This cross beam spaces the side walls of a toy car at the top and carries the front of its press-on roof. The rear AA cell is tipped in beneath it.

Heights are from the roof's underside, widths from the car's middle.
- Walls: inner faces at 30.5 mm, 2.5 mm thick, tops at roof level. Each top has a notch 2.5 mm wide and 3.3 mm deep; a window opens 6 mm down.
- Roof: 2.5 mm thick, also resting on the walls, with slots 8 x 2.5 mm centred at 20 mm each side. Its edges are cut away beyond 28.2 mm, where the beam ends.
- Cell holder: top 21 mm down. A 14.5 mm cell must pass over it.
- Loads: 20 N at each slot, down or up, as the roof goes on or off; 30 N from a leaning hand, spread over the middle 46 mm.
- No glue. 50,000 a year.

The beam must not drop or lift, and it has only a notch and a window edge to hold on to. Between them each wall has a strip 2.7 mm high. I shape the beam's ends to close round it: an upper arm lies in the notch, and a hook reaches 1.5 mm under the strip. The wall slides into this from the side, and no fastener is needed. The upper arms rise level with the roof's top, through its cut-away edges.

Between the ends the beam is arched to 5 mm deep, which leaves 16 mm for the 14.5 mm cell. In 2.5 mm plywood that section is 10.4 mm³. Pressing the roof on gives 20 x (31.75 - 20) = 235 N mm, or 23 MPa. The leaning hand gives 15 x (31.75 - 11.5) = 304 N mm, or 29 MPa. I count on about 40 MPa.

Two 8 mm tabs with crushing barbs hold the roof. The piece is one laser-cut outline.

CAD program (FreeCAD, mm):

```python
"""Roof beam. Here y is the height above the ground, and the roof's underside is at ROOF_Z."""

import math

import FreeCAD as App
import Part
from FreeCAD import Vector

PLY, LONG_TAB = 2.5, 8  # slots are as wide as the sheet, so PLY is set to each batch
GRIP = 0.3
INSIDE = 30.5  # from the middle to a wall
OUTSIDE = INSIDE + PLY
LINTEL_Z = 53
ROOF_Z = 59
BEAM_NOTCH = 3.3
ROOF_TAB_X, HOOK, ARCH_Z = (-20, 20), 1.5, 54  # tabs near the walls, so the beams bear the roof being pressed on


def plate(points):
    """A sheet part with the given outline."""
    outline = Part.makePolygon([Vector(x, y, 0) for x, y in [*points, points[0]]])
    return Part.Face(outline).extrude(Vector(0, 0, PLY))


def symmetric(*points):
    """A plate given by the right half of its outline."""
    return plate([*points, *[(-x, y) for x, y in reversed(points)]])


def tabs(places, tab):
    """Tabs that point to +y. They taper to lead in, and a round barb on each edge crushes in the slot."""
    barb_x = (tab + GRIP - 2) / 2
    root = tab / 2
    tip = root - PLY / math.tan(math.radians(76))
    solids = []
    for x, y in places:
        bottom, top = y - PLY / 2, y + PLY / 2
        solids.append(plate([(x - root, bottom), (x + root, bottom), (x + tip, top), (x - tip, top)]))
        for side in (-1, 1):
            solids.append(Part.makeCylinder(1, PLY, Vector(x + side * barb_x, y, 0)))
    return solids


beam = symmetric(
    (INSIDE - 5, ARCH_Z),  # room to tip the rear cell in
    (INSIDE - 3, LINTEL_Z - HOOK),
    (INSIDE + HOOK, LINTEL_Z - HOOK),
    (INSIDE + HOOK, LINTEL_Z),
    (INSIDE, LINTEL_Z),
    (INSIDE, ROOF_Z - BEAM_NOTCH),
    (OUTSIDE, ROOF_Z - BEAM_NOTCH),
    (OUTSIDE, ROOF_Z + PLY),
    (INSIDE - 2, ROOF_Z + PLY),
    (INSIDE - 2, ROOF_Z),
)

roof_tabs = tabs([(x, ROOF_Z + PLY / 2) for x in ROOF_TAB_X], LONG_TAB)
result = beam.multiFuse(roof_tabs).removeSplitter()
Part.show(result)
```
